Four identical spacers carry the plate under a patrol robot's sensor turret. They stand on the top deck, a 3 mm sheet, and hold a 4.8 mm plate with its underside exactly 179 mm above the deck's upper face. In plan they form a rectangle 152 by 52 mm. Deck and plate have clearance holes for M5 at each corner. The turret takes a sideways push of up to 120 N, shared by the four, and must not sway visibly, since a laser scanner rides on it. They are inside the shell, in warm, damp air. 48 are needed a year.

Each spacer takes 120/4 = 30 N sideways. Held square at both ends, it bends with 30 × 179/2 = 2,700 Nmm.

A 12 mm round bar of 6061-T6 carries that at 2,700/170 = 16 MPa. Sway is 30 × 179³/(12 × 69,000 × 1,018) = 0.2 mm, small enough for the scanner. Aluminium needs no coating here.

The bar is bought bright, so only its ends are machined. Facing them in the lathe sets the 179 mm length and makes them square, and the flat faces, 11 mm across inside their chamfers, are what hold the spacer upright once the screws are tight.

Both ends are tapped M5, 14 mm deep, with the drill going three pitches further. One screw comes through the deck and one through the plate, so there are no loose nuts to hold inside the head. A 0.5 mm chamfer takes the burr off each end.

The model, in build123d:

```python
"""Turret rod."""

import math
from build123d import *

PITCH = {3: 0.5, 4: 0.7, 5: 0.8, 6: 1, 8: 1.25, 10: 1.5, 12: 1.75}
TAP_DRILL = {5: 4.2, 8: 6.8, 10: 8.5}
ROD_L = 179
ROD_D = 12
ROD_THREAD_L = 14


def outline(corners, grow=0):
    """A sketch through corners (u, v) or (u, v, radius), grown or shrunk all round."""
    points, turns = [Vector(corner[:2]) for corner in corners], []
    for before, point, after, corner in zip(points[-1:] + points, points, points[1:] + points, corners):
        a, b = (before - point).normalized(), (after - point).normalized()
        half, radius = math.radians(a.get_angle(b)) / 2, sum(corner[2:])
        turns.append([point + a * (radius / math.tan(half)), point + (a + b).normalized() * (radius / math.sin(half) - radius), point + b * (radius / math.tan(half))] if radius else [point])
    edges = [Edge.make_line(a[-1], b[0]) for a, b in zip(turns, turns[1:] + turns)] + [Edge.make_three_point_arc(*turn) for turn in turns if len(turn) == 3]
    with BuildSketch() as sketch:
        make_face(edges)
        if grow:
            offset(amount=grow, kind=Kind.INTERSECTION)
    return sketch.sketch


def discs(holes):
    """A sketch of round holes (u, v, diameter)."""
    with BuildSketch() as sketch:
        for u, v, d in holes:
            with Locations((u, v)):
                Circle(d / 2)
    return sketch.sketch


def pad(sketch, start, end, plane=Plane.XY, mode=Mode.ADD):
    """A sketch extruded between two levels over a plane."""
    extrude(plane.offset(start) * sketch, amount=end - start, dir=plane.z_dir, mode=mode)


def boss(d, start, end, plane=Plane.XY, at=((0, 0),), mode=Mode.ADD):
    """Cylinders between two levels over a plane."""
    pad(discs([(u, v, d) for u, v in at]), start, end, plane, mode)


def turned(profile, mode=Mode.ADD, place=Location()):
    """A profile of (radius, z) revolved about z."""
    revolve(place * (Plane.XZ * outline(profile)), Axis(place), mode=mode)


def blind_thread(d, length, place=Location()):
    """A tapped hole along z from the place, drilled three pitches deeper."""
    r, depth = TAP_DRILL[d] / 2, length + 3 * PITCH[d]
    turned([(0, 0), (d / 2, 0), (d / 2, length), (r, length), (r, depth), (0, depth + 0.6 * r)], Mode.SUBTRACT, place)


with BuildPart() as part:
    boss(ROD_D, 0, ROD_L)
    chamfer(part.edges().filter_by(GeomType.CIRCLE), 0.5)
    blind_thread(5, ROD_THREAD_L)
    blind_thread(5, ROD_THREAD_L, Pos(0, 0, ROD_L) * Rot(X=180))

result = part.part
```
